- Shroud round a drum that pushes a 1.6 mm plastic cable up to a sampler's probe.
- Seen from behind: origin on the drum's axis at the machine's rear panel, x right, y up, z out; mm.
- Drum: 71 across, z 15.5 to 24.5, cable groove at z 21.5.
- The cable leaves straight up at x 35.
- A low-friction liner, 78 square with R8.5 corners and 8 thick, keeps the cable in; its outer face lies at z 25 and has a cable groove 3.5 wide and 5.5 deep, from the bore up to the top edge at x 35, and two M3 screws hold it at (-32, 32), (32, -32).
- Panel: M3 nuts at (±44, ±36).
- A switch under the drum stands up to z 14.8; its screwed ears reach 38.4 from the axis, up to z 9.2.
- A 1.5 mm sheet bracket lies on the panel below y -30 and shares the lower screws.
- A pivoted block rests on the top edge, at y 44.
- Cable force: 14 N. 200 a year.

The liner does the sliding; this piece holds it in place round the drum. I mill it from acetal plate, 100 x 88 x 25, which needs no tool and no finish.

A 73 mm bore gives the drum 1 mm all round. From the outer face I cut a square pocket for the liner, 0.1 larger on each side and 8 deep, so the liner lies flush and can't turn with the cable. A groove 3.5 wide through the wall above the pocket, 6.2 mm thick at x 35, carries on the liner's own groove and lets the cable out on its tangent.

At the panel side the bore opens to 80 for 12 mm, because the switch reaches beyond the drum. The lower edge has a rebate 1.5 deep for the sheet bracket; the shroud clamps the bracket and still sits flat. Four long M3 screws go right through, with heads sunk 4.5.

CAD program (build123d, mm):

```python
"""Z stator. The shroud round the rotor."""

from build123d import *

UP = (0, 0, 1)
DOWN = (0, 0, -1)
SIDES = (-1, 1)
CUT = Mode.SUBTRACT
PITCH = {3: 0.5, 4: 0.7, 5: 0.8, 6: 1, 8: 1, 10: 1}  # ISO metric; M8 and M10 are fine
CLOSE = {3: 3.2, 4: 4.2}
HEAD_ROOM = {3: 6, 4: 8, 5: 10}
DRILL_POINT = 0.3  # height of a 118 degree point over its diameter
ROTOR_AT = (35, 190)
CABLE_R = 35
STATOR_SIZE, STATOR_BORE, STATOR_RELIEF, STATOR_SINK, STATOR_CHANNEL = (100, 88, 25), 73, (80, 12), 4.5, (3.5, 5.5)
LINER_SIZE = (78, 8)
LINER_R = 8.5
LINER_PLAY = 0.1
LINER_HOLES = [(s * 32, -s * 32) for s in SIDES]
STATOR_HOLES = [(x, z) for x in (-44, 44) for z in (-36, 36)]
CRADLE_T = 1.5
CRADLE_TOP = 160


def at(point, way=UP, across=None):
    """A place whose z points along way."""
    return Location(Plane(origin=point, z_dir=way, x_dir=across))


def about(size, centre=0):
    return (centre - size / 2, centre + size / 2)


def block(x, y, z, mode=Mode.ADD):
    with Locations((x[0], y[0], z[0])):
        Box(x[1] - x[0], y[1] - y[0], z[1] - z[0], align=Align.MIN, mode=mode)


def holes(points, way, d, depth, lead=0, point=False):
    """Holes into a face that looks along way, with a lead-in chamfer and the drill's point if asked."""
    rim = [(0, 0), *([(d / 2 + lead, 0), (d / 2, -lead)] if lead else [(d / 2, 0)]), (d / 2, -depth), (0, -depth - DRILL_POINT * d * point)]
    drill = Solid.revolve(Face(Wire.make_polygon([(r, 0, z) for r, z in rim])), 360, Axis.Z)
    with Locations(*[at(p, way) for p in points]):
        add(drill, mode=CUT)


def tapped(points, way, size, depth):
    """Blind threads, drilled two pitches deeper than they are tapped."""
    holes(points, way, size, depth)
    holes(points, way, size - PITCH[size], depth + 2 * PITCH[size], point=True)


def level(points, z, origin=(0, 0)):
    return [(origin[0] + x, origin[1] + y, z) for x, y in points]


def cable_channel(z):
    """The push cable leaves the rotor along this tangent."""
    block(about(STATOR_CHANNEL[0], CABLE_R), (0, STATOR_SIZE[1]), (z - STATOR_CHANNEL[1], z), CUT)


LINER_Z = STATOR_SIZE[2] - LINER_SIZE[1]

w, h, t = STATOR_SIZE
with BuildPart() as stator:
    with BuildSketch():
        RectangleRounded(w, h, 8)
        Circle(STATOR_BORE / 2, mode=CUT)
    extrude(amount=t)
    with BuildSketch(Plane.XY.offset(LINER_Z)):  # the liner's pocket
        RectangleRounded(LINER_SIZE[0] + 2 * LINER_PLAY, LINER_SIZE[0] + 2 * LINER_PLAY, LINER_R + LINER_PLAY)
    extrude(amount=LINER_SIZE[1], mode=CUT)
    tapped(level(LINER_HOLES, LINER_Z), UP, 3, 7.5)
    cable_channel(t)
    holes([(0, 0, 0)], DOWN, *STATOR_RELIEF)  # clears the home switch
    block(about(w), (-h / 2, CRADLE_TOP + 0.5 - ROTOR_AT[1]), (0, CRADLE_T), CUT)  # rebate for the supply's cradle
    for d, depth in ((CLOSE[3], t), (HEAD_ROOM[3], STATOR_SINK)):
        holes(level(STATOR_HOLES, t), UP, d, depth)

result = stator.part
```
